This bracket holds a plate heat exchanger upright above a frame rail. Datum: the rail's top, midway between its two M6 bolts, which stand 62.5 mm to each side.

The exchanger's two M6 studs point forward, 134 and 274 mm up, through 18 mm insulating spacers. The spacers' ends lie in a plane 112 mm in front of the bolts, and your part must meet them there. With oil and lagging the exchanger weighs about 5 kg, centred 69 mm behind that plane.

Two lagged pipes cross the plane 21 mm to the right: one 49.5 mm thick, 65 mm up, and one 56 mm thick, 343 mm up. A drip tray hangs from two M4 screws in the same plane, 45 mm to each side, 25 mm up. Expect damp air and 400 pieces a year.

Rail and spacers face in two directions, so an angle folded from one sheet joins them. I take 3 mm galvanised steel, cut by laser, for the damp.

The upright is 124 mm wide at the foot and narrows to 30 mm at its top, 289 mm up. That carries the upper stud and ends below the thicker pipe. A 51.5 mm hole lets the other pipe through with its lagging whole.

The stress is highest beside that hole, where 72.5 mm of width remain. The exchanger's 49 N act 69 mm behind it: 3.4 N m on a section modulus of 109 mm3, or 31 MPa. This leaves a margin for jolts when the machine is wheeled.

The foot runs back to the rail and spreads to 153 mm, so that 14 mm of sheet remain outside the bolts' centres. A 70 x 72 mm window lightens it. Two 5.4 mm holes take pressed-in M4 nuts for the drip tray.

CAD program (CadQuery, mm):

```python
"""Evaporator bracket. The evaporator's spacers bear on y = 0; the foot spreads to two bolts in a cross rail."""

import cadquery as cq

CLEAR = {3: 3.4, 4: 4.5, 5: 5.5, 6: 6.6, 8: 9}  # clearance holes, ISO 273 medium
CLINCH = {4: (5.4, 7.9, 2), 6: (8.7, 11, 4)}  # self-clinching nuts: hole, body and height
LINE_U = 62.5  # the rail's two bolts stand this far to each side of the middle
MID_Z = 1096
EVAPORATOR_RAIL_Y = 80
LINE_D = 9.52
OUTLET_X = -41.5
LAGGING_T = 20
LONG_BREAK_L = 30
EVAPORATOR_Y = -2
EVAPORATOR_Z = 1300
EVAPORATOR_U = LINE_U + OUTLET_X
EVAPORATOR_PORTS = 278
EVAPORATOR_STUDS = 140
BRACKET_Y, BRACKET_W, BRACKET_T = EVAPORATOR_Y - LONG_BREAK_L, 124, 3
GUTTER_Z = MID_Z + BRACKET_T + 4
GUTTER_SCREWS = [(-45, 18), (45, 18)]
LOW_PORT_Z = EVAPORATOR_Z - EVAPORATOR_PORTS / 2

reach, half, middle, feed = EVAPORATOR_RAIL_Y - BRACKET_Y, BRACKET_W / 2, EVAPORATOR_Z - MID_Z, LOW_PORT_Z - MID_Z
side, top = [(half, 10), (LINE_U + 14, reach - 15), (LINE_U + 14, reach + 15)], middle + EVAPORATOR_STUDS / 2 + 15

# A folded strip with an inside radius of one thickness
strip = (
    cq.Workplane("YZ")
    .moveTo(-BRACKET_T, top)
    .lineTo(-BRACKET_T, 2 * BRACKET_T)
    .tangentArcPoint((BRACKET_T, 0), relative=False)
    .lineTo(10, 0)
    .lineTo(10, BRACKET_T)
    .lineTo(BRACKET_T, BRACKET_T)
    .tangentArcPoint((0, 2 * BRACKET_T), relative=False)
    .lineTo(0, top)
    .close()
    .extrude(BRACKET_W / 2, both=True)
)
foot = cq.Workplane("XY").polyline(side + [(-x, y) for x, y in side[::-1]]).close().extrude(BRACKET_T)
window = (
    cq.Workplane("XY")
    .center(0, reach / 2)
    .rect(70, reach - 40)
    .extrude(BRACKET_T)
    .edges("|Z")
    .fillet(10)
)
corner = cq.Workplane("XZ").polyline([(half, feed + 30), (half, top), (15, top)]).close().extrude(BRACKET_T)

bracket = strip.union(foot).cut(window).cut(corner).cut(corner.mirror("YZ"))

# Through holes along z
bracket = (
    bracket.copyWorkplane(cq.Workplane("XY"))
    .pushPoints([(s * LINE_U, reach) for s in (-1, 1)])
    .circle(CLEAR[6] / 2)
    .cutBlind(BRACKET_T)
)

# Holes in the upright: evaporator studs, lagged line, gutter screws
bracket = (
    bracket.copyWorkplane(cq.Workplane("XZ"))
    .pushPoints([(0, middle + s * EVAPORATOR_STUDS / 2) for s in (-1, 1)])
    .circle(CLEAR[6] / 2)
    .cutBlind(BRACKET_T)
    .pushPoints([(EVAPORATOR_U, feed)])
    .circle((LINE_D + 2 * LAGGING_T + 2) / 2)
    .cutBlind(BRACKET_T)
    .pushPoints([(x, GUTTER_Z + z - MID_Z) for x, z in GUTTER_SCREWS])
    .circle(CLINCH[4][0] / 2)
    .cutBlind(BRACKET_T)
)

result = bracket
```
